- Function: keep water out of a service window in a robot's forearm (IP67, coolant).
- Datum: the centre of the window; lengths run along the arm, widths across it.
- Window: 56 wide, 66 long, corners R8, in a flat seat.
- The lid's recess is 94.2 long, centred, and holds a gap of 0.8 when closed. It is open at both sides, and a notch in the lid, 14 wide, takes 6 of its length at the middle of the wide end.
- In that notch stands the head of an M6 screw in the arm, 10 wide, 3 above the seat, from +42.5 to +48.5. The lid goes on and comes off square to the seat, past this head.
- The lid is hollow over the window: 40 wide, 70 long, centred.
- The flat seat widens with the arm: about 68 mm at the narrow end of the recess, 81 mm at the wide end.
- Four M4 screws: 26 to each side at −39.5 (narrow end), 31 to each side at +39.5.
- The lid comes off for service, with the seal on it.
- Quantity: 1,000 a year.

A flat seat and a fixed gap call for sheet rubber. NBR of 1 mm, closed to 0.8, gives a squeeze of one fifth and withstands coolant. With an adhesive back it stays on the lid.

I let the outline widen with the arm, from about 65 to 78 mm, so that it stays some 1.5 mm inside the visible edge on each side. A plain rectangle would either stick out at the narrow end or waste sealing width at the other. In length it has 0.3 mm of play at each end of the recess.

The opening equals the window. About 14 mm of rubber remains at each end, where the four 4.5 mm screw holes lie, and between 5 and 10 mm along the sides. At the lid's notch only about 6 mm of it seals, as the lid's hollow reaches 2 mm past the window. A gasket that ran on across that notch would overlap the screw's head by 4.3 mm, and the lid couldn't go on or come off without folding or tearing it. So the outline has a notch of its own at the middle of the wide end, 14 wide and 6 deep. It clears the head by 1.7 mm in length and 2 mm to each side. The outer corners are rounded by 2 mm, those at the bottom of the notch by 3. One steel-rule die cuts outline, window and holes together.

CAD program (FreeCAD, mm):

```python
"""Hatch gasket. x runs across the arm, y along it toward the wide end; the window's centre lies at (0, 260.5)."""

import math
import FreeCAD as App
import Part
from FreeCAD import Vector

GASKET_T = 1
CLEAR = {2.5: 2.9, 3: 3.4, 4: 4.5, 5: 5.5, 6: 6.6, 8: 9, 12: 14}
FOREARM_R = 51
FOREARM_TAPER = 0.056
HATCH_X = -31
HATCH_Z = (211, 310)
HATCH_WINDOW = (56, 66)
HATCH_SEAM = 0.4
HATCH_SCREWS = [(side * y, z) for y, z in ((26, 221), (31, 300)) for side in (1, -1)]
HATCH_LAND = 2
GASKET_NOTCH = (14, 6)  # width and depth: lets the gasket pass the screw's head in the lid's notch


def forearm_radius(z):
    return FOREARM_R - FOREARM_TAPER * max(HATCH_Z[1] - 10 - z, 0)


HATCH_MID = sum(HATCH_Z) / 2


def rounded_polygon(points, radius):
    """A face in XY with all its corners rounded."""
    points = [Vector(x, y, 0) for x, y in points]
    corners = []
    for i, p in enumerate(points):
        a = (points[i - 1] - p).normalize()
        b = (points[(i + 1) % len(points)] - p).normalize()
        angle = a.getAngle(b) / 2
        setback = radius / math.tan(angle)
        middle = p + (a + b).normalize() * (radius / math.sin(angle) - radius)
        corners.append((p + a * setback, middle, p + b * setback))
    edges = []
    for i, corner in enumerate(corners):
        edges.append(Part.Arc(*corner).toShape())
        edges.append(Part.LineSegment(corner[2], corners[(i + 1) % len(corners)][0]).toShape())
    return Part.Face(Part.Wire(edges))


def rounded_rectangle(width, height, radius, y):
    """A rounded rectangle centred at (0, y)."""
    w, h = width / 2, height / 2
    return rounded_polygon([(-w, y - h), (w, y - h), (w, y + h), (-w, y + h)], radius)


def make_flat_plate(outline, holes, thickness):
    """A plate or gasket from z = 0 up. holes: (diameter, spots)."""
    part = outline.extrude(Vector(0, 0, thickness))
    for d, spots in holes:
        for x, y in spots:
            part = part.cut(Part.makeCylinder(d / 2, thickness + 2, Vector(x, y, -1)))
    return part


def hatch_recess():
    """From where to where the gasket lies between the lands."""
    return HATCH_Z[0] + HATCH_SEAM + HATCH_LAND, HATCH_Z[1] - HATCH_SEAM - HATCH_LAND


z0, z1 = (z + play for z, play in zip(hatch_recess(), (0.3, -0.3)))
half = lambda z: round(math.sqrt(forearm_radius(z) ** 2 - HATCH_X**2) - 1.5, 1)
outline = rounded_polygon([(-half(z0), z0), (half(z0), z0), (half(z1), z1), (-half(z1), z1)], 2)
outline = outline.cut(rounded_rectangle(*HATCH_WINDOW, 8, HATCH_MID))
outline = outline.cut(rounded_rectangle(GASKET_NOTCH[0], 2 * GASKET_NOTCH[1], 3, z1))

result = make_flat_plate(outline, [(CLEAR[4], HATCH_SCREWS)], GASKET_T)
Part.show(result)
```
